A steel weight rack stands on four tube ends, and bare tube would cut into carpet and rubber mats. Design the piece that goes under each one, 80,000 a year.

The tube is 70 mm wide and 50 mm deep with 12 mm corners. It leans 20 degrees from the vertical in the fore-and-aft plane, and its end is cut level, so it meets your piece as an outline 70 x 53 mm. Take the centre of that outline as the datum. The same piece must serve front and rear. It is welded on all round, and the frame is then washed and painted, so liquid has to get out of the tube here.

With the load spread along the rack, a front foot carries about 900 N. People walk past in bare feet.

Spreading 900 N over a mat takes area more than strength. The foot is a flat S235 plate, 5 mm thick, about 125 mm wide and 88 mm deep. That brings the pressure on the floor to about 0.1 MPa, where the bare tube end would press with 2 MPa.

The plate leaves at least 12 mm of land round the tube, which gives the weld bead a seat and the torch some room. It widens from 90 mm at one edge toward the other, which bows outward in a 180 mm arc. Turned end for end, the bowed edge faces out from the rack at front and rear, so one piece serves all four places. The corners have a 10 mm radius for the sake of toes and the die.

An 8 mm hole in the middle drains the tube. Outline and hole come from strip in one press stroke. That stroke leaves a burr round one face, and a rim left square would keep it: burr up it can cut a bare toe, burr down the mat. So before they are welded on, the blanks are deburred at rim and hole, and the rim is rounded to a 0.5 mm radius, above and below.

The model, in CadQuery:

```python
"""Foot. The origin is on the underside, 5 mm below the centre of the tube's outline; the tube stands on the upper face."""

import cadquery as cq

FOOT_T, FOOT_DEPTH, FOOT_NARROW, FOOT_WIDE, FOOT_R = 5, 78, 90, 130, 10
FOOT_CROWN, FOOT_ARC = 15, 180  # the wide edge bows outward
FOOT_RIM = 0.5  # rounds the rim above and below, for bare toes and the mat
DRAIN = 8  # in the feet, lets the wash out of the tubes before they are coated
FOOT_CORNERS = [
    (-FOOT_WIDE / 2, -FOOT_DEPTH / 2, FOOT_R),
    (0, -FOOT_DEPTH / 2 - FOOT_CROWN, FOOT_ARC),
    (FOOT_WIDE / 2, -FOOT_DEPTH / 2, FOOT_R),
    (FOOT_NARROW / 2, FOOT_DEPTH / 2, FOOT_R),
    (-FOOT_NARROW / 2, FOOT_DEPTH / 2, FOOT_R),
]

part = (
    cq.Workplane("XY")
    .polyline([(x, y) for x, y, _ in FOOT_CORNERS])
    .close()
    .extrude(FOOT_T)
)
for x, y, radius in FOOT_CORNERS:
    corner = cq.selectors.NearestToPointSelector((x, y, FOOT_T / 2))
    part = part.edges(corner).fillet(radius)
part = part.faces("|Z").edges().fillet(FOOT_RIM)

result = part.faces(">Z").workplane(origin=(0, 0, 0)).hole(DRAIN)
```
